A 20 mm vertical shaft turns the sample in a vacuum chamber. This part stands on the chamber's roof and holds the shaft's bearings and its magnetic-fluid seal.

From the shaft's axis and the roof's outer face:
- The roof has a 26 hole and six M5 threads, 7.5 deep, on an 88 circle.
- The stack inside, from below: pole 7, ring magnet 4, pole 7, spacer 2, bearing 12, spacer 2, bearing 12. Poles and bearings are 42 outside. Each pole seals against the housing's bore with a 39 x 2 O-ring in its rim. The poles run only about 0.1 clear of the shaft.
- A cap 4 thick closes the top. It has a 42 spigot 1.5 long, and four M4 screws on a 58 circle.
- A pulley starts 63 up. Its belt pulls sideways with 280 N, 72.5 up.
- Neighbours on the roof leave a radius of 56 free.

There is air outside and 5e-5 Pa below the seal. Yearly need: 30.

With only 0.1 between poles and shaft, poles and bearings must share one centreline. So a single 42 bore takes the whole stack and is cut in one chucking. Two separate bores out of line by 0.12 would let the poles touch the shaft.

The housing is turned from 304 bar. A magnetic steel would short the magnet's field from pole to pole outside the shaft; 304 hardly does.

The stack stands on a floor 4.5 thick, whose 22 hole clears the shaft by 1. The body is 74 across and 52 high, and its 16 mm wall has room for the cap's M4 threads.

The flange, 100 across and 10 thick, stays 6 inside the free radius. The belt tips it with 280 N x 72.5 mm = 20 N m, about 150 N on the worst screw (4 x 20 / (6 x 0.088)). A face groove 2.25 deep squeezes a 40 x 3 O-ring by a quarter, outside the roof's hole.

The part in FreeCAD (millimetres):

```python
"""Stage feedthrough."""

import math
import FreeCAD as App
import Part
from FreeCAD import Vector

UP = Vector(0, 0, 1)
DOWN = Vector(0, 0, -1)
CLEAR = {3: 3.4, 4: 4.5, 5: 5.5, 6: 6.6, 8: 9}
G_EIGHTH, G_QUARTER = 9.73, 13.16  # ISO 228 pipe threads
PITCH = {3: 0.5, 4: 0.7, 5: 0.8, 6: 1, 8: 1.25, 10: 1.5, 12: 1.75, 16: 2, 20: 1.5, G_EIGHTH: 0.907, G_QUARTER: 1.337}
TAP_DRILL = {3: 2.5, 4: 3.3, 5: 4.2, 6: 5, 8: 6.8, 10: 8.5, 12: 10.2, 16: 14, 20: 18.5, G_EIGHTH: 8.8, G_QUARTER: 11.8}
GROOVE_WIDE, GROOVE_DEEP = 1.3, 0.75  # of an O-ring's cord
DRILL_POINT = 0.18  # of the diameter, at 140 degrees
BEARINGS = {688: (8, 16, 5, 10.6), 6000: (10, 26, 8, 15.1), 6001: (12, 28, 8, 17.1), 6004: (20, 42, 12, 27)}  # bore, outside, width, inner ring
SHAFT_D = 20
STAGE_SEAL_PCD = 88
HOUSING_D = 74
HOUSING_H = 52
HOUSING_SEAL = (40, 3)
HOUSING_CAP_PCD = 58
POLE_ZS = (4.5, 15.5)


def polar(r, angle):
    return r * math.cos(math.radians(angle)), r * math.sin(math.radians(angle))


def circle(d, count, start=0):
    return [polar(d / 2, start + k * 360 / count) for k in range(count)]


def boss(d, z0, z1, point=(0, 0)):
    x, y = point
    return Part.makeCylinder(d / 2, abs(z1 - z0), Vector(x, y, min(z0, z1)))


def holes(d, z0, z1, points=((0, 0),)):
    return [boss(d, z0, z1, point) for point in points]


def tap_hole(d, start, along, depth):
    """A blind thread, drilled two pitches deeper."""
    r, end = TAP_DRILL[d] / 2, depth + 2 * PITCH[d]
    thread = Part.makeCylinder(d / 2, depth, start, along)
    drill = Part.makeCylinder(r, end, start, along)
    tip = Part.makeCone(r, 0, 2 * DRILL_POINT * r, start + along * end, along)
    return thread.multiFuse([drill, tip])


def tap_holes(d, z0, z1, points=((0, 0),)):
    return [tap_hole(d, Vector(x, y, z0), UP if z1 > z0 else DOWN, abs(z1 - z0)) for x, y in points]


def ring_groove(bore, cord, z, way):
    """A face groove that squeezes its O-ring by a quarter."""
    floor = z + way * GROOVE_DEEP * cord
    return boss(bore + 2 * GROOVE_WIDE * cord, z, floor).cut(boss(bore, z, floor))


HOUSING_BORE = BEARINGS[6004][1]
CAP_SCREWS = circle(HOUSING_CAP_PCD, 4, 45)

bore, clear = HOUSING_BORE / 2, SHAFT_D / 2 + 1
housing = boss(100, 0, 10).fuse(boss(HOUSING_D, 10, HOUSING_H))
housing = housing.cut(boss(2 * clear, 0, HOUSING_H))
housing = housing.cut(boss(HOUSING_BORE, POLE_ZS[0], HOUSING_H))
housing = housing.cut(Part.makeCone(bore, bore + 1, 2, Vector(0, 0, HOUSING_H - 2)))
housing = housing.cut(ring_groove(*HOUSING_SEAL, 0, 1))
housing = housing.cut(holes(CLEAR[5], 0, 10, circle(STAGE_SEAL_PCD, 6)))
housing = housing.cut(tap_holes(4, HOUSING_H, HOUSING_H - 10, CAP_SCREWS))

result = housing.removeSplitter()
Part.show(result)
```
